We need a cross member that joins a drone's two landing legs under its frame, 120 a year.

The datum is the aircraft's centre on the underside of the flat lower plate. The legs are flat tubes, 45 x 20 mm outside, leaning outward by 26° from the vertical. Their centre lines end 145.4 mm either side of the datum and 10 mm below the plate. At each corner a fitting reaches 36 mm into the member with a tenon 42.4 mm wide and 17.4 mm high. M4 bolts come down through the plate into these tenons at 116.4 mm either side, 11 mm before and behind the centre.

A hard landing bends the member with 131 N m along its whole length. A circuit board hangs 40 mm below the plate, on posts 35 mm before and behind the centre. Some damp and dust get in.

The bending moment is the same from leg to leg, so a constant section suits it and a length of tube is the natural part. I use the legs' own section in 6061-T6, 45 x 20 mm with 1.2 mm walls. That leaves 0.1 mm round the tenons and lets the outer faces meet flush.

The section modulus is 1,065 mm³, so 131 N m gives 123 MPa in the plain tube. The bolt holes raise that to about 146 MPa, a little over half of what the alloy bears before it yields.

Beam and leg meet at 116°, so each end is sawn at 32° from square, half of the turn between them. The top face comes out about 303 mm long and the bottom 278 mm. The four 4.5 mm bolt holes go through the upper wall only. This keeps the lower wall whole, and the holes lie where the tenons back the tube up. They are drilled in a jig, then the beam is anodised.

CAD program (OpenSCAD, mm):

```openscad
// Leg beam. The origin is the tube's centre, 10 mm below the underside of the lower plate; x runs from leg to leg, z up.

$fn = 96;

ARM_Z = 390;
CLEAR_4 = 4.5;
PLATE_T = 1.5;
FORK_H = 42;
FLOOR = ARM_Z - FORK_H / 2 - PLATE_T;  // underside of the lower plate
SKID_X = 310;
GRIP_D = 40;
SKID_Z = GRIP_D / 2;
LEAN = 26;
LEG_W = 45;
LEG_T = 20;
LEG_WALL = 1.2;
TENON_SCREW = 29;
LEG_SCREW_Y = 11;
KNEE_Z = FLOOR - LEG_T / 2;

KNEE_X = SKID_X - (KNEE_Z - SKID_Z) * tan(LEAN);
KNEE_BOLTS = [for (y = [-LEG_SCREW_Y, LEG_SCREW_Y], s = [1, -1]) [s * (KNEE_X - TENON_SCREW), y]];
MITRE = (90 - LEAN) / 2;

module hole(d, z0, z1, places = [[0, 0]]) {
    for (p = places)
        translate([p[0], p[1], z0])
            cylinder(d = d, h = z1 - z0);
}

module mitred_bar() {
    dx = LEG_T / 2 * tan(MITRE);
    rotate([90, 0, 0])
        linear_extrude(LEG_W, center = true)
            polygon([
                [-KNEE_X + dx, -LEG_T / 2],
                [KNEE_X - dx, -LEG_T / 2],
                [KNEE_X + dx, LEG_T / 2],
                [-KNEE_X - dx, LEG_T / 2]
            ]);
}

difference() {
    mitred_bar();
    cube([2 * (KNEE_X + LEG_T), LEG_W - 2 * LEG_WALL, LEG_T - 2 * LEG_WALL], center = true);
    hole(CLEAR_4, 0, LEG_T, KNEE_BOLTS);
}
```
